The upper cabinet of a plasma asher has a welded frame around its vacuum chamber. This is the upright at each of its four corners.

- The cabinet is 545 mm high outside. At top and bottom the post meets a crosswise tube, 25 mm square, whose end is cut at 45°.
- Lengthwise tubes, also 25 mm square, butt against the post at both ends, flush with its outer face.
- The corners are in view and must show no open tube ends.
- Sheet covers lie in the openings beside it, so its sides must be flat and flush with the tubes.
- A front post carries up to 250 N from the chamber, 23 mm inward of its axis.
- Someone may push the cabinet's top sideways with 200 N. Assume that one pair of posts takes it all.
- Yearly need: 120.

Both ends of this post meet mitred tubes at visible corners, so the post is mitred too. It is 25 mm square S235 tube with a 2 mm wall, sawn at 45° at both ends. The outer side is 545 mm long and the inner side 495 mm. With square cuts, one of the two tubes at each upper corner would show an open end and need a cap.

The 25 mm section matches the adjoining tubes, which keeps every face flush for the covers.

The sideways push governs the strength. Each post of the pair takes 100 N, and its welded ends put the point of no bending near mid-height. The moment is then 100 N x 272 mm = 27 N m. Over a section modulus of about 1,270 mm³ that is 21 MPa, against a yield of 235 MPa. The chamber's 250 N adds 1.4 MPa on 180 mm² of steel, and about 250 N x 23 mm / 1,270 mm³ = 4.5 MPa in bending.

The finished frame is powder-coated.

CAD program (build123d, mm):

```python
"""Cabinet post."""

from build123d import *

SIDES = (-1, 1)
HEIGHT = 1665
SPLIT_Z = 1120  # the chamber cabinet stands on the rack here
TUBE, TUBE_R = 25, 2
TUBE_WALL = 2
CABINET_H = HEIGHT - SPLIT_Z


def raised(sketch, z0, z1, on=Plane.XY, mode=Mode.ADD):
    extrude(on.offset(z0) * sketch, amount=z1 - z0, dir=on.z_dir, mode=mode)


def slab(w, h, z0, z1, at=((0, 0),), r=0, on=Plane.XY, mode=Mode.ADD):
    with BuildSketch(mode=Mode.PRIVATE) as outline:
        with Locations(*at):
            RectangleRounded(w, h, r) if r else Rectangle(w, h)
    raised(outline.sketch, z0, z1, on, mode)


def pocket(w, h, z0, z1, at=((0, 0),), r=0, on=Plane.XY):
    slab(w, h, z0, z1, at, r, on, Mode.SUBTRACT)


def square_tube(long, mitred=False):
    """Frame tube along z. Mitres leave the long side at +x."""
    slab(TUBE, TUBE, -long / 2, long / 2, r=TUBE_R)
    pocket(TUBE - 2 * TUBE_WALL, TUBE - 2 * TUBE_WALL, -long / 2, long / 2)
    for s in SIDES if mitred else ():
        split(bisect_by=Plane((TUBE / 2, 0, s * long / 2), z_dir=(1, 0, -s)))


with BuildPart() as post:
    square_tube(CABINET_H, mitred=True)

result = post.part
```
